- Four of these hold a heat sink, with the electronics outside it, off a flat plate on a wafer lift.
- Datum: the plate's outer face.
- Plate: 2 mm thick, 3.4 mm hole, M3 x 8 screw from behind. Heat sink: 4 mm thick, 3.4 mm hole, M3 x 8 screw from outside.
- Between them, a circuit board hangs from the heat sink. Its tallest part reaches 16.1 mm from the heat sink's face and must not touch the plate.
- The nearest screw head leaves 4.4 mm of radius round the axis.
- Load: under 0.5 kg on all four, sideways.
- Cleanroom air, warm.
- 1,600 a year.

The tallest part on the board sets the length: 16.1 mm plus 0.4 mm of air gives 16.5. All four must match or the heat sink is pulled out of flat, so each is faced to length in a second chucking.

It is turned from 6061 bar, 8 mm across. That leaves 2.5 mm of wall round the M3 thread and 0.4 mm to the nearest screw head. The flat ends are 7.4 mm across inside their 0.3 mm chamfers, so the piece stands square.

The thread runs right through, which needs one drilling and one tapping and lets either end go to either side. The two screws reach in 6 mm and 4 mm, 10 of the 16.5 mm, so they cannot meet. 0.5 kg is about 1.2 N on each standoff, which is negligible for this section.

The part in FreeCAD (millimetres):

```python
"""Round standoff."""

import FreeCAD as App
import Part
from FreeCAD import Vector

LEAD_IN = 0.3
STANDOFF_D = 8
STANDOFF_L = 16.5
SCREW_D = 3

standoff = Part.makeCylinder(STANDOFF_D / 2, STANDOFF_L)
rims = [e for e in standoff.Edges if isinstance(e.Curve, Part.Circle)]
standoff = standoff.makeChamfer(LEAD_IN, rims)

screws = Part.makeCylinder(SCREW_D / 2, STANDOFF_L + 2, Vector(0, 0, -1))
standoff = standoff.cut(screws)

result = standoff
Part.show(result)
```
